The open bath of a laboratory chiller is 150 × 150 mm inside and 240 mm deep. One L-shaped sheet of stainless 304 is its floor and rear wall. This part makes the other three sides.

Datum: the bath's centre line at the floor's underside; x right, y rearward, z up.
- Floor: 150 mm wide, front edge at y = -75, front corners rounded to 1.21 mm.
- Rear wall: 150 mm wide, from y = 75 to 76.21.
- A flat rim rests on the upper edges at z = 240.
- A thermostat's pocket, a 7.94 mm tube, enters level through the left side at y = 23, z = 19.7.
- A cooling coil, 145 × 147.5 mm outside, is already fixed to the rear wall when this part is fitted. Its tails stick out behind.
- Flat foam sheets cover the outside.
- Water and glycol at 1.06 kg/L, -20 to 20 °C, filled to the rim at worst; it must not leak.
- 1,000 a year.

The coil decides the shape. With its tails through the rear wall it can't be lowered into a finished box, so the box has to close round it. A U-shaped wall slides on from the front and does that in one piece.

It is laser-cut from 1.21 mm stainless 304, the floor's own alloy, and folded twice. The two folds replace two upright welds. Their inside radius of 1.21 mm fits the floor's rounded corners.

Both sides run back to y = 76.21, flush with the outside of the rear wall, and the lower edge is flush with the floor's underside. The seams with floor and rear wall are therefore open outside corners that a welding torch reaches.

At the foot of a full bath the pressure is 1.06 × 9.81 × 0.24 = 2.5 kPa. A strip held at both corners sees 0.0025 × 150² / (2 × 1.21²) = 19 MPa, which is little for this steel.

The only hole, 8.1 mm, takes the thermostat's pocket with 0.16 mm of play for welding.

The model, in build123d:

```python
"""Tank wall."""

from build123d import *

PANEL_T = 1.21
TANK_Y = 2
TANK_HALF = 75
TANK_DEPTH = 240
TANK_TOP = 526.5
TANK_FLOOR = TANK_TOP - TANK_DEPTH
TANK_OUT, TANK_UNDER = TANK_HALF + PANEL_T, TANK_FLOOR - PANEL_T
TAIL_HOLE = 8.1
POCKET = (25, 305)
Z = Vector(0, 0, 1)
CUT = Mode.SUBTRACT


def at_x(x):
    return Plane.YZ.offset(x)


def at_z(z):
    return Plane.XY.offset(z)


def rounded(plane, corners):
    """A polygon whose corners are (u, v) or (u, v, radius)."""
    with BuildSketch(plane) as outline:
        Polygon(*[c[:2] for c in corners], align=None)
        for u, v, radius in (c for c in corners if len(c) == 3):
            fillet(outline.vertices().sort_by_distance((u, v, 0))[0], radius)
    return outline.sketch


def fold(plane, line, length, t=PANEL_T, r=None):
    """Bent sheet, centred on the plane. The line is one face; the metal lies on its left; r is the inside radius."""
    r, points = r or t, [Vector(*p) for p in line]
    ways = [(b - a).normalized() for a, b in zip(points, points[1:])]
    near, far = [], []
    for p, a, b in zip(points, ways[:1] + ways, ways + ways[-1:]):
        q, turn = p + Z.cross(a + b) * (t / (1 + a.dot(b))), a.cross(b).Z
        radii = [(), ()] if a is b else [(r + t,), (r,)] if turn > 0 else [(r,), (r + t,)]
        near.append((p.X, p.Y, *radii[0]))
        far.append((q.X, q.Y, *radii[1]))
    extrude(rounded(plane, near + far[::-1]), length / 2, both=True)


def bosses(plane, at, d, length, taper=0, mode=Mode.ADD):
    with BuildSketch(plane) as outline:
        with Locations(*at):
            Circle(d / 2)
    extrude(outline.sketch, length, taper=taper, mode=mode)


def holes(plane, at, d, reach=3):
    bosses(plane.offset(-reach), at, d, 2 * reach, mode=CUT)


with BuildPart() as part:
    u = TANK_OUT
    fold(at_z(TANK_DEPTH / 2), [(-u, u), (-u, -u), (u, -u), (u, u)], TANK_DEPTH)
    holes(at_x(-u), [(POCKET[0] - TANK_Y, POCKET[1] - TANK_UNDER)], TAIL_HOLE)

result = part.part
```
